Inside the rotating bell of a drone motor there is room for a part that pulls cooling air up through the motor's middle and pushes it out over the windings. It turns with the bell, at 3,700 rpm in hover and 5,000 at most; half of the motors turn clockwise and half the other way. Depths are from the underside of the bell's flat roof. The bell is 64.4 mm wide inside, with a 0.8 mm radius in the corner, and has a central hub of 27 mm. Air arrives from four openings about 13 mm from the axis. The coils, which stand still, begin at 9.5 mm depth. The magnets, which leave 60.8 mm between them, are glued into the bell after this part. The air is filtered but warm. 24,000 are needed each year.

Both directions of rotation have to be served, so the blades are straight and radial. They pump equally well either way, and one mould makes all 24,000. Glass-filled nylon stands the motor's heat and is light.

Twelve blades hang from a flat ring 1.2 mm thick, which is bonded to the bell's roof. The ring's 27.3 mm bore centres it on the hub. Its 61 mm outside stays clear of the corner radius. It is 0.2 mm too wide to pass the magnets, so the fan has to go in before them.

Each blade is 1.2 mm thick and reaches from 17.5 to 28.5 mm radius, outside the openings, so air enters at the blades' inner ends. They end at 7 mm depth, 2.5 mm above the coils. At 5,000 rpm the ideal pressure rise is 1.2 x 524² x (0.0285² - 0.0175²)/2 = 83 Pa. The real flow has to be measured. The blades taper toward their free edges, so the part leaves a simple two-plate mould.

The part in CadQuery (millimetres):

```python
"""Fan, placed as in the motor: z runs up the axis, and the underside of the bell's roof is at z = 45.5, so a depth is 45.5 - z."""

import math
import cadquery as cq

DRAFT = math.tan(math.radians(1.2))  # moulded walls
BELL_ROOF = 45.5
BELL_HUB_D = 27
FAN_D, FAN_BLADES, FAN_Z, FAN_T = 61, 12, 38.5, 1.2

blade_h = BELL_ROOF - FAN_T - FAN_Z
narrowing = 2 * DRAFT * blade_h

fan = (
    cq.Workplane("XZ")
    .polyline([
        ((BELL_HUB_D + 0.3) / 2, BELL_ROOF),
        (FAN_D / 2, BELL_ROOF),
        ((FAN_D - 0.1) / 2, BELL_ROOF - FAN_T),
        ((BELL_HUB_D + 0.4) / 2, BELL_ROOF - FAN_T),
    ])
    .close()
    .revolve(360, (0, 0, 0), (0, 1, 0))
)

blade = (
    cq.Workplane("XY", origin=(0, 0, FAN_Z))
    .rect(11 - narrowing, 1.2 - narrowing)
    .workplane(offset=blade_h)
    .rect(11, 1.2)
    .loft(ruled=True)
    .val()
)
blades = (
    cq.Workplane("XY")
    .polarArray(23, 0, 360, FAN_BLADES)
    .eachpoint(lambda loc: blade.moved(loc))
)

result = fan.union(blades)
```
